This is the lower of two sprung jaws in a small nail clipper. Take x back from the tips of its cutting edge and heights from that edge.

- The upper jaw's edge is 10 mm wide and curves inward on a 16 mm radius, 0.8 mm deep. The two must meet along their whole width.
- A 3 mm post passes through at x = 6.5; it turns, and tilts a little. Its 5 mm head bears upward on the underside, 2.2 mm below the edge, with up to 232 N.
- The holder's floor supports the same underside at x = 10.5. The leaf must spring against it, so that the tail sits in the holder without play.
- From x = 34 to 44 the jaws are joined face to face, on a plane 1.3 mm above the edge at x = 34 that falls 1 degree rearward.
- A catch, 3 mm wide, rises 0.6 mm into the tail and holds it at x = 46.
- The pocket is 10.2 mm wide at x = 14, 9.2 mm at x = 48, and ends at 48.1.
- Edge force reaches 135 N. Expect 10,000 cuts, soap and water.
- Make 300,000 a year.

A jaw that is also the spring needs a steel that takes both an edge and high strain. Stainless 420 does, once hardened, and resists soap and water. I blank and bend it from 1 mm strip.

At the post hole, 135 N x 5.7 mm over (10 - 3.3) x 1² / 6 gives about 690 MPa. The worst section is at the front of the joint, x = 34, where the leaf is 9.4 mm wide: (232 N x 27.5 mm - 135 N x 33.2 mm) over 9.4 x 1² / 6 gives about 1,210 MPa. That would bend soft stainless. 420 hardened to about 50 HRC yields near 1,400 MPa, so it holds, but with only some 15% to spare. Each newton that the floor still pushes up at x = 10.5 adds 15 MPa, so hardened leaves must be tried over 10,000 full squeezes before the tools are made. The hole is 3.3 mm, which lets the post turn and tilt.

The lip stands 2.2 mm high and ends in a ground, concave edge that matches the upper jaw's. Behind it the strip stays level to x = 10.5, so the post's head sits flat, and then cranks 2.5 mm to the joint. The bends have 5 mm radii to keep the strain low.

The leaf is drawn in its free shape. Bent only to the shape that it takes in the holder, it would have no spring in it: it would not press on the floor, and the tail would sit loose. So the bend at x = 34 is 2.1 degrees sharper, 9.2 degrees instead of 7.1, which puts the free tips about 1.2 mm lower. With its front level, the free leaf's tail therefore falls 3.1 degrees, not the 1 degree at which it sits in the holder.

A slot 5 mm wide and 2 mm long at x = 45 takes the catch, clear of the joined land. The sides taper with the pocket.

CAD program (OpenSCAD, mm):

```openscad
// Lower leaf, drawn upside down: z runs down from the cutting edge, and x back from its tips.
// It has its free shape, bent further open at its root than it sits in the holder.

$fn = 96;
EPS = 0.01;

LEAF_T = 1;
LEAF_W = 10;
LEAF_TOP = 25.5;
EDGE_X = 0.8;
EDGE_ARC = 16;
GAP = 0.2;
LIP_H = 2.2;
LIP_ANGLE = 35;
LIP_R = 2;
// ground faces of the cutting edge
FACE_ANGLE = 80;
FACE_H = 1;
BEVEL_ANGLE = 30;
LEAF_L = 48;
TAIL_W = 9;
TAIL_R = 1.5;
TAPER_X = 14;
TAIL_TOP = 25.4;
TAIL_FALL = 1;
CRANK_X = 10.5;
ROOT_X = 34;
BEND_R = 5;
LOWER_FREE = 2.1;  // degrees by which the leaf is bent further open than it sits, at the root; drawn as more fall in the tail
// the spot weld, on a land of twice its size, and the slot for the catch behind it
NUGGET_D = 5;
EYE_L = 2;
EYE_W = 5;
POST_X = 6.5;
POST_D = 3;
POST_PLAY = 0.3;
UPPER_EDGE_Z = LEAF_TOP - LIP_H;
LOWER_EDGE_Z = UPPER_EDGE_Z - GAP;
LEAF_BOTTOM = LOWER_EDGE_Z - LIP_H;
TAIL_BOTTOM = TAIL_TOP - 2 * LEAF_T;
CRANK = TAIL_BOTTOM - LEAF_BOTTOM;
TAIL_END = LEAF_L + 1;
EYE_X = ROOT_X + 2 * NUGGET_D + EYE_L / 2;
EDGE_AXIS = EDGE_X - EDGE_ARC;

function slope(angle) = tan(angle);

function tail_fall(x) = (x - ROOT_X) * slope(TAIL_FALL + LOWER_FREE);

function unit(v) = v / norm(v);

// arc of radius r that rounds the corner b between a and c
function fillet(a, b, c, r) =
    let (
        u = unit(a - b),
        v = unit(c - b),
        half = acos(u * v) / 2,
        centre = b + unit(u + v) * r / sin(half),
        first = b + u * r / tan(half) - centre,
        start = atan2(first[1], first[0]),
        turn = sign(cross(-u, v)) * (180 - 2 * half),
        steps = max(2, ceil($fn * abs(turn) / 360))
    )
    [for (i = [0 : steps]) centre + r * [cos(start + turn * i / steps), sin(start + turn * i / steps)]];

// outline with a radius for each corner, 0 for a sharp one
function rounded(points, radii) =
    let (n = len(points))
    [for (i = [0 : n - 1])
        each radii[i] == 0
            ? [points[i]]
            : fillet(points[(i + n - 1) % n], points[i], points[(i + 1) % n], radii[i])];

LOWER_SHAPE = [
    [POST_X, LIP_H],
    [CRANK_X, LIP_H],
    for (x = [ROOT_X, TAIL_END]) [x, LIP_H - CRANK + tail_fall(x)]
];

module leaf_plan() {
    front = LEAF_W / 2;
    tail = TAIL_W / 2;
    linear_extrude(4 * LIP_H, center = true)
        polygon(rounded(
            [[-1, -front], [TAPER_X, -front], [LEAF_L, -tail], [LEAF_L, tail], [TAPER_X, front], [-1, front]],
            [0, 0, TAIL_R, TAIL_R, 0, 0]
        ));
}

inside = LIP_H - LEAF_T;
knee = [EDGE_X + inside / slope(LIP_ANGLE), inside];
face_x = EDGE_X + FACE_H / slope(FACE_ANGLE);
bevel_x = face_x + (LIP_H - FACE_H) / slope(BEVEL_ANGLE);

module lip_profile() {
    polygon(rounded(
        [[EDGE_X, 0], knee, [CRANK_X, inside], [CRANK_X, LIP_H], [bevel_x, LIP_H], [face_x, FACE_H]],
        [0, LIP_R, 0, 0, 0, 0]
    ));
}

module behind_post() {
    translate([POST_X + EPS, -2 * LEAF_W, -LEAF_W])
        cube([LEAF_W, 4 * LEAF_W, 2 * LEAF_W]);
}

module lip() {
    difference() {
        translate([EDGE_AXIS, 0, 0])
            rotate([0, 0, -30])
                rotate_extrude(angle = 60, $fn = 360)
                    translate([-EDGE_AXIS, 0])
                        lip_profile();
        behind_post();
    }
}

module strip() {
    rotate([90, 0, 0])
        linear_extrude(2 * LEAF_W, center = true)
            polygon(rounded(
                [
                    for (p = LOWER_SHAPE) p - [0, LEAF_T],
                    for (i = [len(LOWER_SHAPE) - 1 : -1 : 0]) LOWER_SHAPE[i]
                ],
                [0, BEND_R, BEND_R, 0, 0, BEND_R, BEND_R, 0]
            ));
}

module post_hole() {
    translate([POST_X, 0, 0])
        cylinder(d = POST_D + POST_PLAY, h = 4 * LIP_H, center = true);
}

module eye() {
    translate([EYE_X, 0, 0])
        linear_extrude(4 * LIP_H, center = true)
            hull()
                for (side = [-1, 1])
                    translate([0, side * (EYE_W - EYE_L) / 2])
                        circle(d = EYE_L);
}

difference() {
    intersection() {
        union() {
            lip();
            strip();
        }
        leaf_plan();
    }
    post_hole();
    eye();
}
```
